- Front half of the left side frame of a tracked chassis; 60 a year. It houses the idler and its tensioner.
- Datum: front end, top face, centre line.
- Outside 270 wide and 215 high. It butts onto the rear half at 940. Foot strips under both lower edges start at 38.
- Idler: 430 diameter, axis at 113 and 115 below the top. It enters from the front and moves 25 forward and 100 back. Its rim is up to 34 wide, its shoulders 80 wide out to radius 179.
- The idler's slide blocks reach 125 either side of centre.
- A cross beam meets the inner side from 368 to 528. Its sloping end lies on the top, to 48 from centre.
- A bulkhead's front face stands at 928. Ahead of it, at 908 and 115 below the top, a grease valve (19 across flats) must be reached from outside. Its cover has two M8 screws at 865, 42 and 166 below the top.
- Worst load: 48 kN upward at the idler. Mud and stones.

The bulkhead has to be welded in from below, so the section is a channel open below, laser-cut from S355 and pressed. An 8 mm wall leaves 2 mm beside the slide blocks; 10 mm would touch them.

The idler stands up through the top, which needs a slot open to the front. It is 100 wide for the shoulders. Behind them only the rim passes, so the slot narrows at 30 degrees to an R30 end at 408. The rim keeps over 4 mm at full travel, and the cross beam's end keeps room for its weld.

At the slot's rear shoulder the idler's load, with the idler 25 forward, bends the frame with 48 kN × 0.263 m = 12.6 kN m. The slotted channel alone has a modulus of 167 cm³, which gives 76 MPa.

An 80 mm hole in the outer leg lets a socket onto the valve and ends 5 mm short of the bulkhead. The lower front corners are cut back 38 mm to where the foot strips begin.

The part in CadQuery (millimetres):

```python
"""Left front channel."""

import math
import cadquery as cq

BLOCK_TOP = 46
PATH_LEVEL = -24
ROLLER_D = 130
DENT = 2  # how far a roller presses into the rubber
ROLLER_Z = BLOCK_TOP - PATH_LEVEL + ROLLER_D / 2 - DENT
COLLAR_TOP = 44
FRAME_HALF, FRAME_WALL, FRAME_TOP, BEND_R = 135, 8, 417, 16
FRAME_FRONT = -1198
FRAME_SEAM = -258  # pressed in two lengths, butt-welded and ground flush
STRIP_T = 25
STRIP_Z = ROLLER_Z + COLLAR_TOP
FRAME_FOOT = STRIP_Z + STRIP_T
FRAME_H = FRAME_TOP - FRAME_FOOT
FRAME_INSIDE = FRAME_HALF - FRAME_WALL
NOSE_CHAMFER, SLOT_HALF, SLOT_END, SLOT_R, SLOT_TAPER = 38, 50, -790, 30, 30  # the slot narrows to the idler's rim, clear of the front beam's weld
ACCESS_Y = -333
ACCESS_Z = 313
ACCESS_SCREW = 62
ACCESS_HOLE, ACCESS_HOLE_Y, ACCESS_HOLE_Z = 80, -315, 304
M8 = 8


def polar(radius, degrees):
    return radius * math.cos(math.radians(degrees)), radius * math.sin(math.radians(degrees))


def make_channel(length):
    """Pressed channel, lying on its back along x."""
    # of S355MC, the grade for cold forming
    inside = (
        cq.Workplane("XY", origin=(0, 0, FRAME_WALL))
        .box(length, 2 * FRAME_INSIDE, FRAME_H, centered=(False, True, False))
        .edges("|X and <Z")
        .fillet(BEND_R)
    )
    return (
        cq.Workplane("XY")
        .box(length, 2 * FRAME_HALF, FRAME_H, centered=(False, True, False))
        .edges("|X and <Z")
        .fillet(BEND_R + FRAME_WALL)
        .cut(inside)
    )


def idler_slot():
    """Wide for the idler's shoulders, then narrow for its rim; both stay clear with the adjuster right back and the recoil at its stop."""
    centre, (x, y) = SLOT_END - SLOT_R - FRAME_FRONT, polar(SLOT_R, 90 - SLOT_TAPER)
    shoulder = centre + x - (SLOT_HALF - y) / math.tan(math.radians(SLOT_TAPER))
    return (
        cq.Workplane("XY")
        .moveTo(centre + x, y)
        .lineTo(shoulder, SLOT_HALF)
        .lineTo(0, SLOT_HALF)
        .lineTo(0, -SLOT_HALF)
        .lineTo(shoulder, -SLOT_HALF)
        .lineTo(centre + x, -y)
        .threePointArc((centre + SLOT_R, 0), (centre + x, y))
        .close()
        .extrude(FRAME_WALL)
        .edges("|Z")
        .filter(lambda e: abs(e.Center().x - shoulder) < 0.1)
        .fillet(SLOT_R)
    )


nose = (
    cq.Workplane("XZ")
    .polyline([(0, FRAME_H), (0, FRAME_H - NOSE_CHAMFER), (NOSE_CHAMFER, FRAME_H)])
    .close()
    .extrude(FRAME_HALF, both=True)
)

# the way to the grease valve, and its cover's threads
access = (
    cq.Workplane("XZ")
    .moveTo(ACCESS_HOLE_Y - FRAME_FRONT, FRAME_TOP - ACCESS_HOLE_Z)
    .circle(ACCESS_HOLE / 2)
    .pushPoints([(ACCESS_Y - FRAME_FRONT, FRAME_TOP - ACCESS_Z + side * ACCESS_SCREW) for side in (-1, 1)])
    .circle(M8 / 2)
    .extrude(-FRAME_HALF)
)

result = make_channel(FRAME_SEAM - FRAME_FRONT).cut(idler_slot()).cut(nose).cut(access)
```
